This is the right-hand wall of a pellet stove's firebox, and it also carries the parts around the firebox; 2,000 are needed a year. Measured back and up from its front bottom corner, it meets the front plate along its front edge and the base along its foot, and takes M8 bolts for a cast side panel at 17/485 and 307/485, M6 hopper bolts at 280/438 and 280/494, 4.2 mm air-jacket screws at 69/496, 189/376 and 306/259, an M6 door-latch pin at 14/261 and an M5 wire clamp at 297/50. A rear housing seats on a plane 348 mm back, with M4 screws 28.5 mm outside the wall at heights 91 and 431; half the weight of the hopper with its fuel, about 200 N, hangs on the M6 bolts, and the inner face sees the fire.

The wall has to be weldable, gas-tight and a carrier for six neighbours, so I make it in one piece from 3.04 mm S235, laser-cut, bent once and painted with the firebox. It is 521 mm high and 337 mm deep, which takes in every fixing but the rear housing's.

The rear housing needs a face square to the wall. I bend out a 35 mm flange at the back, 380 mm high, instead of welding on an angle. It covers both M4 screws with 20 mm to spare at each end, and 3.04 mm of plate gives each about four threads.

Everything else is a clearance hole, so the bolts find their mates after welding. The hopper's 200 N on two M6 bolts is 100 N each, or 100 / (6 × 3.04) = 5.5 MPa of bearing pressure, so the load doesn't set the gauge. The top corners are rounded to 10 mm.

CAD program (FreeCAD, mm):

```python
"""Right cheek, placed as in the stove: x runs to the right, y back and z up from the stove's middle, at the level of its feet.

The brief's datum, the wall's front bottom corner, is at y = -161.96, z = 209.35.
"""

import math

import FreeCAD as App
import Part
from FreeCAD import Vector

G11 = 3.04
P6 = 6.35
CLEAR = {3: 3.4, 4: 4.5, 5: 5.5, 6: 6.6, 8: 9}
TAPPING_CLEAR = 4.8
PIN_RUN = 6.3
BASE_Z = 203
SHROUD_Y = 186
WING_X, WING_Z = 313, (280, 660)  # the cheeks' flanges, which carry the housing
FLOOR_Z = BASE_Z + P6
BOX_X = 278
BOX_FRONT = -165
CHEEK_Y = 175
CHEEK_Z = 730
IN_X = BOX_X - G11
IN_FRONT = BOX_FRONT + G11
MOUTH_Z = (308, 632)
SLOPE = App.Placement(Vector(0, 40, 485), App.Rotation(Vector(1, 0, 0), -45))
JACKET_W = 50
BRACKET_Y, BRACKET_Z = 100, 675
GLASS_Z = sum(MOUTH_Z) / 2
LATCH_Y = -177
LATCH_Z = GLASS_Z
LATCH_REACH = 29
DOOR_SWITCH_Z = 248  # below the fire, where the inlet air cools the wall
CLIP_SCREW = 11.5
BOTH = (-1, 1)


def on_slope(u, w):
    """y and z of a point on the slope."""
    p = SLOPE.multVec(Vector(0, u, w))
    return p.y, p.z


LATCH_PIN = (LATCH_Y + LATCH_REACH, LATCH_Z)
SIDE_BOSSES = [(j * 145, 694) for j in BOTH]
JACKET_SCREWS = [on_slope(u, JACKET_W + 12) for u in (-250, -80, 85)]
HOPPER_BOLTS = [(BRACKET_Y + 18, BRACKET_Z + k * 28) for k in BOTH]
WING_SCREWS = [(WING_X - 6.5, z) for z in (WING_Z[0] + 20, WING_Z[1] - 20)]
CLIP_HOLE = (135, DOOR_SWITCH_Z + CLIP_SCREW)


def holes(places, d):
    """Cutters through the wall, at y and z."""
    return [Part.makeCylinder(d / 2, G11, Vector(IN_X, y, z), Vector(1, 0, 0)) for y, z in places]


low, high = WING_Z
bend_x, bend_y = BOX_X + G11, SHROUD_Y - 2 * G11  # the bend's axis; its inner radius is G11

wall = Part.makeBox(G11, CHEEK_Y - IN_FRONT, CHEEK_Z - FLOOR_Z, Vector(IN_X, IN_FRONT, FLOOR_Z))
top_corners = [
    e for e in wall.Edges
    if e.BoundBox.ZMin > CHEEK_Z - 0.01 and e.BoundBox.XLength > G11 / 2 and e.BoundBox.YLength < 0.01
]
wall = wall.makeFillet(10, top_corners)


def line(a, b):
    return Part.LineSegment(Vector(*a, low), Vector(*b, low)).toShape()


def bend(a, b, r):
    middle = Vector(bend_x - r * math.sqrt(0.5), bend_y + r * math.sqrt(0.5), low)
    return Part.Arc(Vector(*a, low), middle, Vector(*b, low)).toShape()


profile = Part.Wire([
    line((IN_X, CHEEK_Y), (IN_X, bend_y)),
    bend((IN_X, bend_y), (bend_x, SHROUD_Y), 2 * G11),
    line((bend_x, SHROUD_Y), (WING_X, SHROUD_Y)),
    line((WING_X, SHROUD_Y), (WING_X, SHROUD_Y - G11)),
    line((WING_X, SHROUD_Y - G11), (bend_x, SHROUD_Y - G11)),
    bend((bend_x, SHROUD_Y - G11), (BOX_X, bend_y), G11),
    line((BOX_X, bend_y), (BOX_X, CHEEK_Y)),
    line((BOX_X, CHEEK_Y), (IN_X, CHEEK_Y)),
])
wing = Part.Face(profile).extrude(Vector(0, 0, high - low))

wing_holes = [
    Part.makeCylinder(4 / 2, G11, Vector(x, SHROUD_Y, z), Vector(0, -1, 0))
    for x, z in WING_SCREWS
]

cutters = (
    holes(SIDE_BOSSES, CLEAR[8])
    + holes(HOPPER_BOLTS, CLEAR[6])
    + holes(JACKET_SCREWS, TAPPING_CLEAR)
    + wing_holes
    + holes([LATCH_PIN], PIN_RUN)
    + holes([CLIP_HOLE], CLEAR[5])
)

result = wall.fuse(wing).removeSplitter().cut(cutters)
Part.show(result)
```
